Chips must not get into the side chains of our conveyor as the belt climbs. In the trough a flange covers them; carry that cover on up to the head, left and right (400 a year).

In mm, x is from the belt's middle, y from the tail axle, z from the floor. The flange ends at y 2,880, with its underside at z 337. The chain pins run level at z 311.75 to y 2,900, climb at 60° between bends of radius 250, and run level at z 1,451.4 from y 3,847. Cover them to y 4,160. The wall is at x 283.

Heights above the pins: the belt's side wings, between x 248.5 and 252.5, reach 20; cleats reach 22.75 out to x 232, then 16.75 out to x 244; a hold-down in the lower bend reaches 19.7, beyond x 258.

It carries only stray chips and coolant splash.

The cover has to stay at one height over a belt that bends twice. A 45 × 3 mm flat bar of S235, rolled to the belt's line, does that in one length; with only splash and stray chips on it, mild steel is enough.

Its underside keeps 25.25 mm above the pins. At the trough that is z 337, level with the flange's underside, so there is no step. On the straight it passes 5.25 mm over the wings, and in the lower bend, where each plate cuts the corner, 4.7 mm. The hold-down's tips fit below it with over 5 mm to spare.

From the wall the 45 mm width reaches in to x 238, which is 10.5 mm past the inner faces of the wings. A chip must climb the wing and then travel outward under the skirt to reach a chain. The edge also stays 6 mm outside the tall part of the cleats.

The model, in build123d:

```python
"""Chain skirt. Origin in the middle of its width, 260.5 mm to the left or right of the belt's middle, at y 2,880 from the tail axle and z 220 from the floor."""

import math
from build123d import *

T = 3  # casing and pan
PITCH = 31.75
LINKS = 312
FIRST_PIN_Y = 44  # the pin behind the first cleat
TROUGH_TOP = 340
TROUGH_H = 120
TROUGH_L = 2880
TAIL_Z, TROUGH_BOTTOM = TROUGH_TOP - TROUGH_H / 2, TROUGH_TOP - TROUGH_H
SKIRT_W = 45  # the trough's flanges run on over wings and chains up to the head
TAIL_R = PITCH  # three pitches wrap the tail
SLOPE = 60
SIN = math.sin(math.radians(SLOPE))
TAN = math.tan(math.radians(SLOPE))
TAN_HALF = math.tan(math.radians(SLOPE / 2))
CURVE_Y, CURVE_R, RETURN_R = 2900, 250, 200  # belt line through the bends
HEAD_Z, HEAD_TEETH = 1400, 10
HEAD_R = PITCH / 2 / math.sin(math.pi / HEAD_TEETH)


def slope_y(z, depth):
    """y on the incline at height z, that far behind the carrying run's pins."""
    return CURVE_Y + CURVE_R * TAN_HALF + (z - TAIL_Z - TAIL_R) / TAN + depth / SIN


def belt_line(head_y, tail_y):
    """The pins' path from the top of the tail, as (length, curvature); a bend to the left is positive."""
    turn, lower_r = math.radians(SLOPE), CURVE_R + 2 * TAIL_R
    carry_y, return_y = slope_y(HEAD_Z + HEAD_R, 0), slope_y(HEAD_Z - HEAD_R, 2 * TAIL_R)
    return [(CURVE_Y - tail_y, 0), (turn * CURVE_R, 1 / CURVE_R),
            ((HEAD_Z + HEAD_R - TAIL_Z - TAIL_R) / SIN - 2 * CURVE_R * TAN_HALF, 0), (turn * CURVE_R, -1 / CURVE_R),
            (head_y - carry_y - CURVE_R * TAN_HALF, 0), (math.pi * HEAD_R, -1 / HEAD_R),
            (head_y - return_y - RETURN_R * TAN_HALF, 0), (turn * RETURN_R, 1 / RETURN_R),
            ((HEAD_Z - HEAD_R - TAIL_Z + TAIL_R) / SIN - (RETURN_R + lower_r) * TAN_HALF, 0), (turn * lower_r, -1 / lower_r),
            (CURVE_Y - tail_y, 0), (math.pi * TAIL_R, -1 / TAIL_R), (math.inf, 0)]


def laid_pins(head_y, tail_y, travel):
    """(y, z) of each pin and of the first again, one pitch apart along the belt line."""
    line = belt_line(head_y, tail_y)

    def point(s):
        y, z, way = tail_y, TAIL_Z + TAIL_R, 0
        for length, bend in line:
            step = min(s, length)
            turned = way + step * bend
            y += (math.sin(turned) - math.sin(way)) / bend if bend else step * math.cos(way)
            z += (math.cos(way) - math.cos(turned)) / bend if bend else step * math.sin(way)
            way, s = turned, s - step
            if s <= 0:
                return y, z

    s = FIRST_PIN_Y + travel - tail_y
    pins = [point(s)]
    for _ in range(LINKS):
        for _ in range(6):
            s += PITCH - math.dist(point(s), pins[-1])
        pins.append(point(s))
    return pins


def closing_gap(head_y, tail_y=0, travel=0):
    pins = laid_pins(head_y, tail_y, travel)
    return pins[-1][0] - pins[0][0]


HEAD_Y = 4250  # the take-up is set until the belt closes
for _ in range(6):
    HEAD_Y = round(HEAD_Y + closing_gap(HEAD_Y) / 2, 1)
SPROCKET_OD = 112
TAKE_UP_BACK = 18


def outline(corners):
    """A face through corners (u, v) or (u, v, radius)."""
    points, ends, edges = [Vector(*c[:2]) for c in corners], [], []
    for k, corner in enumerate(corners):
        p, r = points[k], corner[2] if len(corner) > 2 else 0
        back, on = (points[k - 1] - p).normalized(), (points[(k + 1) % len(points)] - p).normalized()
        half = math.radians(back.get_angle(on)) / 2
        ends.append((p + back * r / math.tan(half), p + on * r / math.tan(half)))
        if r:
            edges.append(Edge.make_three_point_arc(ends[-1][0], p + (back + on).normalized() * (r / math.sin(half) - r), ends[-1][1]))
    edges += [Edge.make_line(a[1], b[0]) for a, b in zip(ends, ends[1:] + ends[:1]) if (a[1] - b[0]).length > 1e-6]
    face = Face(Wire(edges))
    return face if face.normal_at().Z > 0 else -face


def folded(path, t, radii=None):
    """The section of a bent strip: one face follows path, the metal lies t to its left (right, if negative). radii: inside, one a bend; one thickness if left out."""
    points = [Vector(*p) for p in path]
    ways = [(b - a).normalized() for a, b in zip(points, points[1:])]
    near, far = [], []
    for p, a, b, r in zip(points, ways[:1] + ways, ways + ways[-1:], [0, *(radii or [abs(t)] * (len(path) - 2)), 0]):
        q = p + Vector(-a.Y - b.Y, a.X + b.X) * (t / (1 + a.dot(b)))
        outside = a.cross(b).Z * t > 0
        near.append((p.X, p.Y, r and r + abs(t) * outside))
        far.append((q.X, q.Y, r and r + abs(t) * (not outside)))
    return outline(near + far[::-1])


def from_neck(points):
    """(y, z) points about the origin of the incline's pieces, the foot of the seam with the trough."""
    return [(p[0] - TROUGH_L, p[1] - TROUGH_BOTTOM, *p[2:]) for p in points]


RAIL_END = HEAD_Y - TAKE_UP_BACK - SPROCKET_OD / 2


def beside_carrying_run(start, depth, t):
    """Path, thickness and inside radii of a strip whose face keeps that far under the carrying run's pins; its metal lies t above that face."""
    low, high = TAIL_Z + TAIL_R - depth, HEAD_Z + HEAD_R - depth
    return (from_neck([(start, low), (slope_y(low, depth), low), (slope_y(high, depth), high), (RAIL_END, high)]), t,
            [CURVE_R + depth - max(t, 0), CURVE_R - depth + min(t, 0)])


CHAIN_SKIRT = beside_carrying_run(TROUGH_L, TAIL_R + T - TROUGH_H / 2, T)
line = CHAIN_SKIRT
width = SKIRT_W

with BuildPart() as bar:
    with BuildSketch(Plane.YZ):
        add(folded(*line))
    extrude(amount=width / 2, both=True)

result = bar.part
```
